A clock radio has two controls that a sleepy thumb turns at the edge of its case, one for tuning and one for volume. Please design the wheel; both use the same one, so 60,000 a year.

Datum is the shaft's axis, with z 0 at its shoulder. The shaft's end is a D, 3.6 mm across, 3.0 over the flat and 2.8 long. It comes up from below after the wheel is in place, and must turn the wheel without slip.

Above, the deck's underside is at z 6.2. A seat hangs from it down to z 4.15, with a slot 2.6 mm wide that is open toward the middle of the clock. The seat has to centre the wheel before the shaft arrives, and back it while the shaft is pushed in. The case is cut open at the side, where its outer surface passes 9.5 mm from the axis. The top of the wheel shows there. The nearest corner of this opening, on the inner side of the case's wall, is 11.2 mm from the axis.

The thumb needs some rim to push on. A wheel of 22.5 mm would stand about 1.7 mm out of the case, but it couldn't turn freely: its radius of 11.25 mm would overlap the opening's nearest corner by 0.05 mm. So this one is 21.8 mm across, which leaves 0.3 mm at that corner and still 1.4 mm of rim for the thumb, and 24 flutes give grip. It is 4 mm thick, which leaves 0.15 mm under the seat.

A pin on top, 2.4 mm across and 1.8 high, slides sideways into the 2.6 mm slot and centres the wheel. The seat's lower face then takes the push of assembly and keeps the wheel from climbing off its shaft later, so the fit can be light. The D bore is 0.03 mm under the shaft's size, with a 0.5 mm chamfer to find it.

It is moulded in ABS. The underside is hollowed to a 1.5 mm web between rim and hub, so that the visible top doesn't sink. The gate sits on the tip of the pin, where the deck hides it.

The model, in build123d:

```python
"""Thumbwheel."""

from math import cos, radians, sin, tan
from build123d import *

Z = Vector(0, 0, 1)
DRAFT = 1
GRIP = 0.06
WHEEL_D = 21.8  # turns 0.3 clear of the nearest corner of the case's opening
WHEEL_T = 4
WHEEL_FLUTES = 24
WHEEL_PIN = (2.4, 1.8)


def slope(angle):
    return tan(radians(angle))


def polar(r, angle):
    return Vector(r * cos(radians(angle)), r * sin(radians(angle)))


def cut(*tools):
    add(list(tools), mode=Mode.SUBTRACT)


def post(at, d, length, way=Z, draft=0):
    """A round post or hole from `at` along `way`, narrowing by its draft."""
    plane = Plane(at, z_dir=way)
    return Solid.make_cone(d / 2, d / 2 - length * slope(draft), length, plane) if draft else Solid.make_cylinder(d / 2, length, plane)


def block(x, y, z, way=Z, draft=0):
    """A block between the limits x, y and z, narrowing toward `way` by its draft."""
    box = Solid.make_box(*(abs(b - a) for a, b in (x, y, z)), Plane((min(x), min(y), min(z))))
    if not draft:
        return box
    root = min(box.faces(), key=lambda f: f.center().dot(way))
    return Solid.extrude_taper(-root, way * abs(box.bounding_box().size.dot(way)), draft)


def flatted(d, flat, z, length):
    """A D-section shaft along z, `flat` thick over its flat."""
    return post((0, 0, z), d, length) - block((flat - d / 2, d), (-d, d), (z, z + length))


WHEEL_SHAFT = (3.6, 3, 2.8)  # diameter, thickness over the flat and length

with BuildPart() as wheel:
    with BuildSketch():
        Circle(WHEEL_D / 2)
    extrude(amount=WHEEL_T, taper=DRAFT)
    fillet(wheel.edges().sort_by(Axis.Z)[-1], 0.9)
    cut(*(post(polar(WHEEL_D / 2 + 0.5, 360 * k / WHEEL_FLUTES), 2.2, WHEEL_T, Z, -DRAFT) for k in range(WHEEL_FLUTES)))
    with BuildSketch():
        Circle(WHEEL_D / 2 - 2.2)
        Circle(3.3, mode=Mode.SUBTRACT)
    extrude(amount=WHEEL_T - 1.5, mode=Mode.SUBTRACT)
    cut(flatted(WHEEL_SHAFT[0] - GRIP / 2, WHEEL_SHAFT[1] - GRIP / 2, 0, WHEEL_SHAFT[2] + 0.1))
    # a lead-in for the shaft, and the pin for the seat under the deck
    chamfer([e for e in wheel.edges().group_by(Axis.Z)[0] if (e @ 0.5).length < WHEEL_SHAFT[0] / 2], 0.5)
    add(post((0, 0, WHEEL_T), *WHEEL_PIN))
    chamfer(wheel.edges().sort_by(Axis.Z)[-1], 0.3)

result = wheel.part
```
